Design the end piece behind a servo motor's housing: 1,000 a year, no permanent moulds, IP64. Datum: housing rear face, shaft axis.

- Housing: 112 mm square, 98 mm register 8 deep, four M5 holes on a 121 circle.
- Bearing 17 x 40 x 12, from 6 inside the housing; 103 N radial. Its outer ring slides, pushed forward by a 33/39 mm spring, 4 long at 180 N.
- Resolver: 52.4 diameter, from 12 to 38 back, turned for zero. Three M3 clamps on a 62 circle rest on its flange, 16 back, and on this part.
- Two upright receptacles, 39 apart, centred 23 back: tails 28.6, flanges 38.1 square, M3 screws on 29.4. They stand 22.3 over their seat and must end below 100 from the axis.
- Cover, 52 back: 98 spigot 7 long, M4 screws at 97 x 65.
- Phase and thermistor leads pass separately, in grommets for 10 mm holes, 3 mm web. One M4 earth lug.

This part is a bearing wall, a wiring chamber and a connector seat in one, so I cast it in A356, in sand, round one core. Its side walls are 5 to 6 mm, with 1° of draft outside.

A 97.9 mm spigot with an O-ring groove centres it on the housing. The bearing bore is 40.02 mm, so the ring slides, and it ends in a shoulder 10 mm back that leaves the spring its 4 mm. The resolver's seat is turned on the same axis. The clamp lugs are cut 0.5 mm lower inside a 71 mm circle, so each clamp bears only on its heel and on the resolver.

The connector pad stands 68 mm above the axis, which puts the receptacles' tops at 90.3. Its roof is 13 mm thick, so the M3 holes, drilled 9 deep, stay blind and can't leak. The M5 screws run the casting's full length outside the seals, with their heads sunk under the cover. Two spot-faced webs take the grommets.

The model, in CadQuery:

```python
"""Rear casting."""

import math
import cadquery as cq

BODY, CORNERS = 112, 136  # across the sides, and across the rounded corners
DRAFT, CORE_DRAFT = 1, 2
CAST_FILLET = 3
LEAD_IN = 0.5
TAP_DRILL = {3: 2.5, 4: 3.3, 5: 4.2, 6: 5}
CLEARANCE = {3: 3.4, 4: 4.5, 5: 5.5}
POINT_ANGLE = 140
REAR_BEARING = (17, 40, 12)
REAR_CIRCLE, REAR_SINK = 121, (9, 5.5)  # socket screws of the rear casting, under the cover
REAR_REGISTER = 98
SPIGOT_L = 7
REAR_SLIP = 0.1
REGISTER_LEAD = 1.2
GLAND_DEPTH = 1.55
GLAND_W = 2.7
GLAND_FROM = 2
REAR_L = 52
PAD_TOP, PAD_L, PAD_W, PAD_Z, PAD_SLOPE = 68, 79, 39, 23, (22, 26)  # slopes of its ends and of its long sides
WALL_Z, WALL_T = 1, 6  # bearing wall
ROOM, ROOM_CORNERS, ROOM_END = 100, 108, 42  # resolver chamber
POCKET_W, POCKET_TOP = 70, 55  # wiring space under the pad
SPIGOT_BORE, REAR_HUB_D = 88, 51
REAR_BEARING_Z, REAR_LEAD = -6, 1
WAVE_GAP = 4
WAVE_STOP_D = 32
REAR_SEAT, WAVE_FLOOR = REAR_BEARING[1] + 0.02, REAR_BEARING_Z + REAR_BEARING[2] + WAVE_GAP  # the outer ring slides
SEAT_Z, SEAT_DEPTH, SEAT_RING_D, LUG_D = 12, 4, 61, 14  # resolver seat
SEAT_TOP = SEAT_Z + SEAT_DEPTH
CLEAT_CIRCLE = 62
CLEAT_ANGLES = (30, 150, 270)
HEEL_D, LUG_TOP = 71, SEAT_TOP - 0.5  # the lugs are turned down inside the cleats' heels
EARTH_R = CLEAT_CIRCLE / 2
EARTH_ANGLE = -30
GROMMET_R, GROMMET_ANGLES = 36, (60, 210)  # one for the phases, one for the thermistors
GROMMET_HOLE = 10
GROMMET_WEB = 3
GROMMET_SPOT = 15
GROMMET_Z = WALL_Z + (WALL_T - GROMMET_WEB) / 2
COVER_SCREWS = (97, 65)
CORNER_TAP, COVER_TAP, PAD_TAP, CLEAT_TAP, EARTH_TAP = (5, 15, 18), (4, 12, 15), (3, 7, 9), (3, 7, 9), (4, 8, 10.5)  # thread, its depth, drilled depth
SOCKET_PITCH, SOCKET_HOLE = 39, 29
SHELL_HOLES = 29.4
RESOLVER_D = 52.4
PAD_PLANE = cq.Plane(origin=(0, PAD_TOP, PAD_Z), xDir=(1, 0, 0), normal=(0, 1, 0))


def polar(radius, angle):
    return (radius * math.cos(math.radians(angle)), radius * math.sin(math.radians(angle)))


def slope(angle):
    return math.tan(math.radians(angle))


def square(across, corners):
    """A square whose corners are turned off to a circle."""
    return cq.Sketch().rect(across, across).circle(corners / 2, mode="i")


def turned(*points):
    """A half section revolved about z, from (diameter, z)."""
    return cq.Workplane("XZ").polyline([(d / 2, z) for d, z in points]).close().revolve(360, (0, 0, 0), (0, 1, 0))


def tapped_holes(places, size, depth, drilled):
    """Blind tapped holes under the points of a workplane."""
    core = TAP_DRILL[size]
    hole = turned((0, 0), (size, 0), (size, -depth), (core, -depth), (core, -drilled),
                  (0, -drilled - core / 2 / slope(POINT_ANGLE / 2))).val()
    return places.eachpoint(lambda loc: hole.moved(loc), True)


def spigot(register, slip, root, way):
    """The outline of a spigot with its O-ring groove, from its root to its tip; way is +1 or -1 along z."""
    d, groove = register - slip, register - 2 * GLAND_DEPTH
    steps = [(d, 0), (d, GLAND_FROM), (groove, GLAND_FROM), (groove, GLAND_FROM + GLAND_W), (d, GLAND_FROM + GLAND_W), (d, SPIGOT_L - LEAD_IN), (d - 2 * LEAD_IN, SPIGOT_L)]
    return [(across, root + way * along) for across, along in steps]


def pad_section(level):
    """The connector pad's outline at a height above the axis."""
    half, deep = PAD_L / 2 + (PAD_TOP - level) * slope(PAD_SLOPE[0]), PAD_W / 2 + (PAD_TOP - level) * slope(PAD_SLOPE[1])
    lean = deep * slope(DRAFT + 0.2)
    corners = [(lean - half, -deep), (half - lean, -deep), (half + lean, deep), (-half - lean, deep)]
    section = cq.Sketch().polygon(corners + corners[:1]).vertices().fillet(CAST_FILLET).reset()
    return section.moved(cq.Location((0, 0, level - PAD_TOP)))


def rear_body():
    """The rear casting's outside with its connector pad, solid."""
    foot = BODY / 2 - 12
    pad = (
        cq.Workplane(PAD_PLANE)
        .placeSketch(pad_section(foot), pad_section(PAD_TOP))
        .loft(ruled=True)
        .intersect(cq.Workplane("XY").box(2 * BODY, 2 * BODY, REAR_L, centered=(True, True, False)))
    )
    body = cq.Workplane("XY").placeSketch(square(BODY, CORNERS)).extrude(REAR_L, taper=DRAFT).union(pad)
    heel = body.edges(cq.selectors.NearestToPointSelector(
        (0, BODY / 2, PAD_Z + PAD_W / 2 + (PAD_TOP - BODY / 2) * slope(PAD_SLOPE[1])))).val()
    section = (
        cq.Sketch()
        .polygon([(0, 0), polar(2.5, 90 + DRAFT), (-1, -1), polar(2.5, -PAD_SLOPE[1]), (0, 0)])
        .vertices(cq.selectors.NearestToPointSelector((0, 0, 0)))
        .fillet(CAST_FILLET)
        .reset()
    )
    cove = (  # behind the pad
        cq.Workplane("YZ", origin=(0, heel.Center().y - 0.02, heel.Center().z - 0.02))
        .placeSketch(section)
        .extrude(math.floor(heel.Length() / 2), both=True)
    )
    return body.union(cove)


def rear_room():
    """The cored chamber, less the ring and lugs that carry the resolver and the earth screw."""
    floor = WALL_Z + WALL_T
    section = (
        square(ROOM, ROOM_CORNERS)
        .push([(0, POCKET_TOP / 2)])
        .rect(POCKET_W, POCKET_TOP)
        .reset()
        .clean()
        .vertices()
        .fillet(2 * CAST_FILLET)
        .reset()
    )
    ring = (
        cq.Sketch()
        .circle(SEAT_RING_D / 2)
        .push([polar(CLEAT_CIRCLE / 2, angle) for angle in CLEAT_ANGLES] + [polar(EARTH_R, EARTH_ANGLE)])
        .circle(LUG_D / 2 + 0.5)
        .reset()
        .clean()
        .vertices()
        .fillet(CAST_FILLET)
        .reset()
    )
    base = cq.Workplane("XY", origin=(0, 0, floor))
    room = (
        base.placeSketch(section)
        .extrude(ROOM_END - floor)
        .faces("|Z")
        .edges()
        .fillet(CAST_FILLET)
        .cut(cq.Workplane("XY", origin=(0, 0, floor)).placeSketch(ring).extrude(SEAT_TOP - floor, taper=CORE_DRAFT))
    )
    foot = room.faces("<Z").val().innerWires()[0].Edges()
    return room.newObject(foot).fillet(CAST_FILLET - 1)


def rear_recess():
    """The cast hollow between the rear casting's spigot and its bearing hub."""
    lean = 2 * slope(CORE_DRAFT) * (WALL_Z + SPIGOT_L)
    recess = turned((SPIGOT_BORE, -SPIGOT_L), (SPIGOT_BORE - lean, WALL_Z), (REAR_HUB_D + lean, WALL_Z), (REAR_HUB_D, -SPIGOT_L))
    return recess.faces(">Z").edges().fillet(CAST_FILLET)


casting = (
    rear_body()
    .union(turned((0, 0), *spigot(REAR_REGISTER, REAR_SLIP, 0, -1), (0, -SPIGOT_L)))
    .cut(rear_recess())
    .cut(rear_room())
    .cut(turned((0, -SPIGOT_L), (REAR_SEAT + 2 * REAR_LEAD, -SPIGOT_L), (REAR_SEAT, REAR_LEAD - SPIGOT_L), (REAR_SEAT, WAVE_FLOOR), (WAVE_STOP_D, WAVE_FLOOR), (WAVE_STOP_D, SEAT_Z),
                (RESOLVER_D, SEAT_Z), (RESOLVER_D, LUG_TOP - LEAD_IN), (RESOLVER_D + 2 * LEAD_IN, LUG_TOP), (HEEL_D, LUG_TOP), (HEEL_D, SEAT_TOP), (0, SEAT_TOP)))
    .cut(turned((0, ROOM_END - CAST_FILLET), (REAR_REGISTER, ROOM_END - CAST_FILLET), (REAR_REGISTER, REAR_L - REGISTER_LEAD),
                (REAR_REGISTER + 2 * LEAD_IN, REAR_L), (0, REAR_L)))
)

# connector sockets and their screws
sockets = [(-SOCKET_PITCH / 2, 0), (SOCKET_PITCH / 2, 0)]
shell_screws = [(x + i * SHELL_HOLES / 2, y + j * SHELL_HOLES / 2) for x, y in sockets for i in (-1, 1) for j in (-1, 1)]
casting = (
    casting
    .cut(cq.Workplane(PAD_PLANE).pushPoints(sockets).circle(SOCKET_HOLE / 2).extrude(-(PAD_TOP - POCKET_TOP + 1)))
    .cut(tapped_holes(cq.Workplane(PAD_PLANE).pushPoints(shell_screws), *PAD_TAP))
)

# corner screws and cover screws
casting = (
    casting.faces(">Z")
    .workplane(origin=(0, 0, REAR_L))
    .polarArray(REAR_CIRCLE / 2, 45, 360, 4)
    .cboreHole(CLEARANCE[CORNER_TAP[0]], *REAR_SINK)
    .cut(tapped_holes(cq.Workplane("XY", origin=(0, 0, REAR_L)).rarray(*COVER_SCREWS, 2, 2), *COVER_TAP))
)

# cleat screws and earth screw
cleats = [polar(CLEAT_CIRCLE / 2, angle) for angle in CLEAT_ANGLES]
casting = (
    casting
    .cut(tapped_holes(cq.Workplane("XY", origin=(0, 0, LUG_TOP)).pushPoints(cleats), *CLEAT_TAP))
    .cut(tapped_holes(cq.Workplane("XY", origin=(0, 0, LUG_TOP)).pushPoints([polar(EARTH_R, EARTH_ANGLE)]), *EARTH_TAP))
)

# grommet holes, spotfaced from both sides
grommets = [polar(GROMMET_R, angle) for angle in GROMMET_ANGLES]
result = (
    casting
    .cut(cq.Workplane("XY", origin=(0, 0, GROMMET_Z)).pushPoints(grommets).circle(GROMMET_HOLE / 2).extrude(GROMMET_WEB))
    .cut(cq.Workplane("XY", origin=(0, 0, GROMMET_Z)).pushPoints(grommets).circle(GROMMET_SPOT / 2).extrude(-(GROMMET_Z + SPIGOT_L)))
    .cut(cq.Workplane("XY", origin=(0, 0, GROMMET_Z + GROMMET_WEB)).pushPoints(grommets).circle(GROMMET_SPOT / 2).extrude(SEAT_TOP))
)
```
